A robot's wrist needs a housing that joins the rolling forearm to the hand's bend axis, which is the datum here. Three inserts of rounded-rectangle outline, about 55.7 x 51.7 mm with 13.9 mm corners, fit inside: a flange plug at -134 to -126 mm, a bulkhead at -100 to -92 mm, and a bonded bearing plate at -36 to -28.5 mm. The plug has M3 threads in its two narrow sides at -130 mm, the bulkhead in its two wide sides at -96 mm. A drum, 53 mm across and 44.6 mm wide, swings 105 degrees each way between two ears that hold 13.96 mm axle caps. The ears see about 0.5 kN from the gears and the sleeve 4.9 Nm of twist. Nothing may exceed 80 mm across, and 100 a year are made.

One section runs from forearm to hand, so I extrude it in 6063-T6: 60 x 56 mm, with 16 mm corners and a 2.5 mm wall, 69 mm over the corners. It is sawn to 161 mm and painted.

An extruded inside is not true enough for the inserts. I mill 0.4 mm off it from both ends, up to -92 and -36 mm. The two steps that remain are stops for bulkhead and bearing plate.

A window 46 mm wide, open toward the hand and down to -28 mm, cuts away both wide sides. It leaves 0.7 mm beside the drum and 1.5 mm behind it. The two ears are rounded to 27 mm radius, and their 14 mm axle holes are reamed in line. There 0.5 kN on 14 x 2.1 mm is 17 MPa. Countersunk holes for the four M3 screws keep the outside smooth.

CAD program (CadQuery, mm):

```python
"""Wrist sleeve. A box section whose end is cut to two round cheeks."""

import cadquery as cq

FOREARM_LENGTH = 330
CLEAR = {3: 3.4, 4: 4.5, 5: 5.5}
SUNK_HEAD = 2.24
COLLAR_END = 192
SLEEVE_W, SLEEVE_D, SLEEVE_CORNER, SLEEVE_WALL, RIM_T = 60, 56, 16, 2.5, 2
SHIELD_T, SHIELD_GAP = 1.52, 0.48
RIM_Z = COLLAR_END + SHIELD_GAP + SHIELD_T - FOREARM_LENGTH
CHEEK_R = 27
WINDOW_W = 46
WINDOW_Z = -28
CHEEK_BORE, SLEEVE_PLUG_T, BULKHEAD_Z, BULKHEAD_T = 14, 8, -96, 8
SLEEVE_SKIM = 0.4  # milled out of the sleeve from each end, up to the shoulders for bulkhead and steady
STEADY_Z = -28.5
STEADY_T = 7.5


def countersunk(body, face, at, d, depth):
    """Sink a screw hole into the chosen face, with its mouth at `at`."""
    return body.faces(face).workplane(origin=at).cskHole(CLEAR[d], SUNK_HEAD * d, 90, depth)


def sleeve_section(inset, z, height):
    return (
        cq.Workplane("XY", origin=(0, 0, z))
        .rect(SLEEVE_W - 2 * inset, SLEEVE_D - 2 * inset)
        .extrude(height)
        .edges("|Z")
        .fillet(SLEEVE_CORNER - inset)
    )


SLEEVE_SCREW_Z = RIM_Z + RIM_T + SLEEVE_PLUG_T / 2

top = RIM_Z + RIM_T

window = (
    cq.Workplane("XY", origin=(0, 0, WINDOW_Z))
    .box(WINDOW_W, 2 * SLEEVE_D, CHEEK_R + 1 - WINDOW_Z, centered=(True, True, False))
    .edges("|Y and <Z")
    .fillet(8)
)

# everything above the axis and outside the round of the cheeks
cheek_waste = (
    cq.Workplane("YZ")
    .moveTo(-CHEEK_R, 0)
    .threePointArc((0, CHEEK_R), (CHEEK_R, 0))
    .lineTo(SLEEVE_D, 0)
    .lineTo(SLEEVE_D, CHEEK_R + 1)
    .lineTo(-SLEEVE_D, CHEEK_R + 1)
    .lineTo(-SLEEVE_D, 0)
    .close()
    .extrude(SLEEVE_W, both=True)
)

part = (
    sleeve_section(0, top, CHEEK_R - top)
    .cut(sleeve_section(SLEEVE_WALL, top, CHEEK_R - top))
    .cut(sleeve_section(SLEEVE_WALL - SLEEVE_SKIM, top, BULKHEAD_Z + BULKHEAD_T / 2 - top))
    .cut(sleeve_section(SLEEVE_WALL - SLEEVE_SKIM, STEADY_Z - STEADY_T, CHEEK_R - top))
    .cut(window)
    .cut(cheek_waste)
    .cut(cq.Workplane("YZ").circle(CHEEK_BORE / 2).extrude(SLEEVE_W, both=True))
)

for face, side in (("<X", -1), (">X", 1)):
    part = countersunk(part, face, (side * SLEEVE_W / 2, 0, SLEEVE_SCREW_Z), 3, SLEEVE_WALL + 1)
for face, side in (("<Y", -1), (">Y", 1)):
    part = countersunk(part, face, (0, side * SLEEVE_D / 2, BULKHEAD_Z), 3, SLEEVE_WALL + 1)

result = part
```
